- Holds a wafer pod down on the sliding stage of a load port. Open, it lies under the stage; closed, it reaches over a ledge on the pod.
- Datum: its pivot axis, a fixed Ø5 pin 16 mm below the stage's top, between cheeks 8.2 mm apart.
- Drive: a Ø4 cross pin in a fork 8.4 mm wide. It runs level, 12.5 mm below the datum, from 12.5 mm on the tool's side to 17.5 mm on the operator's side, pulled with 78 N.
- Ledge: 23 to 25 mm above the datum, within reach from 10 mm on the tool's side.
- It rises through a slot 11 mm wide, from 11 mm on the tool's side to 37 mm on the operator's side. Open, nothing may stand above the stage.
- Press the ledge with about 150 N.
- Clean room, no grease; 400 a year.

The drive pin runs straight while the hook must turn a quarter, so the tail is an open fork that points back and 45° down. Pin travel from −12.5 to +12.5 mm then gives 90°, and the remaining 5 mm of stroke keeps the toe pressed on the ledge.

At that point the pull acts with a leverage of 12.5/cos²45° = 25 mm. The rounded toe bears 12 mm from the pivot, so it presses with 78 x 25/12 = 163 N. Its underside is 24.5 mm from the pivot, within the ledge's range. Open, the nose reaches 15 mm up and stays 1 mm under the stage's top.

The fork's prongs are the weakest place: 2.95 mm thick and 8 mm wide. On the lowest ledge 126 N act 10.2 mm from their root, about 110 MPa. Strength is easy; dry wear at slot and pivot is not. So I mill it from 420 stainless, harden it through to 50 HRC, and hone the pivot hole last to 5.03 mm.

CAD program (build123d, mm):

```python
"""Clamp hook. Drawn open. It swings up and over the pod's front retaining feature, and its toe presses a ledge 7 to 9 above the stage's top down with 160 N."""

import math
from build123d import *

EASY = 0.03  # the pivot hole is honed so much over its pin's size
HOOK_T = 8
HOOK_ARM = 12.5
HOOK_PIN_D = 5
CLEVIS_PIN_D = 4


def rect(u, v, radius=0, mode=Mode.ADD):
    """In a sketch: the rectangle between the two values of u and of v."""
    with Locations((sum(u) / 2, sum(v) / 2)):
        if radius:
            RectangleRounded(abs(u[1] - u[0]), abs(v[1] - v[0]), radius, mode=mode)
        else:
            Rectangle(abs(u[1] - u[0]), abs(v[1] - v[0]), mode=mode)


def span(size, middle=0):
    return (middle - size / 2, middle + size / 2)


hub, shank, lean, length, nose, tail, tail_w = 13, 8, 3, 30.5, 15, 25, 10
throat, toe = 24.5, 12.5
with BuildPart() as hook:
    with BuildSketch(Plane.XZ) as outline:
        Polygon((0, -shank / 2), (length, -shank / 2 - lean), (length, nose), (throat + 1.5, nose), (throat, toe), (throat + 1, shank / 2 - lean), (0, shank / 2), align=None)
        fillet([v for v in outline.vertices() if v.X > hub and v.Y < nose - 1], 2)
        Circle(hub / 2)
        with Locations(Rot(0, 0, 225)):
            rect((0, tail), span(tail_w), 1)
            rect((HOOK_ARM - 2.6, 2 * tail), span(CLEVIS_PIN_D + 0.1), 2, mode=Mode.SUBTRACT)
        fillet([v for v in outline.vertices() if abs(math.hypot(v.X, v.Y) - hub / 2) < 0.01], 2)
        Circle((HOOK_PIN_D + EASY) / 2, mode=Mode.SUBTRACT)
    extrude(amount=HOOK_T / 2, both=True)

result = hook.part
```
